Two of these hang a 4.4 kg camera gimbal from a drone's pair of 12 mm laminate rails, one on each rail near its front end. Taking the rail's axis as datum, the gimbal bolts on with two M3 screws 12 mm apart and 20 mm below, its centre of mass 90 mm behind, so that each bracket sees 22 N and 1.9 N m, three times as much in a hard landing; an 8 mm cross tube arrives from the inner side, 4.4 mm above the datum, and ends 9 mm short of it. The rail has an upright 2.5 mm hole for a spring pin, and production needs 10,000 brackets a year.

The overhung camera bends the lower part, so its thickness comes first. At 10 mm thick and 22 mm wide, less two 3.2 mm screw holes, the section has about 260 mm³ of modulus; 5.8 N m at 3 g gives 22 MPa. Aluminium 6061-T6 carries that easily, keeps a cut M3 thread, and does not creep under clamped screws.

The outline is a flat profile, milled from bar with rail bore and gimbal holes; cross holes follow in a jig. The top widens to 30 mm, with room for a clamp screw on one side and a blind seat for the cross tube, 6 mm deep, on the other.

The bore is 12.05 mm. A 2.5 mm slit lets an M3 screw 10 mm from the axis draw it tight on the rail without crushing a point. Friction could slip under the camera's weight, so a spring pin through bracket and rail fixes position and angle.

The part in build123d (millimetres):

```python
"""Gimbal bracket. Drawn flat about the rail's axis: y is up, z runs along the rail, and the cross tube comes in from -x. The screw on the slit side draws it shut."""

from build123d import *

CLEAR_3 = 3.2
LEAD_IN = 0.3
SPRING_PIN_D = 2.5
SPRING_PIN_L = 16
GLUE_GAP = 0.05
RAIL_D = 12
CLAMP_TOP = 8.4
CLAMP_SCREW = 10
CROSS_D = 8
CROSS_SEAT = 9
CROSS_UP = CLAMP_TOP - CROSS_D / 2
GIMBAL_T, GIMBAL_W, GIMBAL_DROP, GIMBAL_HOLES, GIMBAL_BORE = 10, 22, 26, (12, 20), RAIL_D + 0.05
GIMBAL_TOP, GIMBAL_LUG, GIMBAL_SLIT = 10, 15, 2.5
LOW = (Align.CENTER, Align.CENTER, Align.MIN)


def bore_mouths(builder, diameter):
    return [e for e in builder.edges().filter_by(GeomType.CIRCLE) if abs(2 * e.radius - diameter) < 0.01]


def gimbal_outline():
    half = GIMBAL_W / 2
    with BuildSketch(mode=Mode.PRIVATE) as outline:
        side = [(GIMBAL_LUG, GIMBAL_TOP), (GIMBAL_LUG, -9), (half, -15), (half, -GIMBAL_DROP)]
        Polygon(*[(-x, y) for x, y in side], *side[::-1], align=None)
        fillet(outline.vertices().group_by(Axis.Y)[-1], 2)
        fillet([v for v in outline.vertices() if v.Y < 0], 3.5)
    return outline.sketch


with BuildPart() as bracket:
    extrude(gimbal_outline(), GIMBAL_T / 2, both=True)
    Hole(GIMBAL_BORE / 2)
    chamfer(bore_mouths(bracket, GIMBAL_BORE), LEAD_IN)
    with Locations((0, GIMBAL_TOP, 0)):
        Cylinder(SPRING_PIN_D / 2, GIMBAL_TOP + SPRING_PIN_L / 2 + 1, align=LOW, rotation=(90, 0, 0), mode=Mode.SUBTRACT)
    with Locations((0, -GIMBAL_HOLES[1])), GridLocations(GIMBAL_HOLES[0], 0, 2, 1):
        Hole(CLEAR_3 / 2)
    with Locations((-CROSS_SEAT, CROSS_UP, 0)):
        Cylinder(CROSS_D / 2 + GLUE_GAP, GIMBAL_LUG, align=LOW, rotation=(0, -90, 0), mode=Mode.SUBTRACT)
    chamfer(min(bore_mouths(bracket, CROSS_D + 2 * GLUE_GAP), key=lambda e: e.arc_center.X), LEAD_IN)
    with Locations((CLAMP_SCREW, 0, 0)):
        Box(2 * CLAMP_SCREW, GIMBAL_SLIT, GIMBAL_T, mode=Mode.SUBTRACT)
        Cylinder(CLEAR_3 / 2, GIMBAL_TOP, align=LOW, rotation=(-90, 0, 0), mode=Mode.SUBTRACT)
        Cylinder(1.5, GIMBAL_TOP, align=LOW, rotation=(90, 0, 0), mode=Mode.SUBTRACT)

result = bracket.part
```
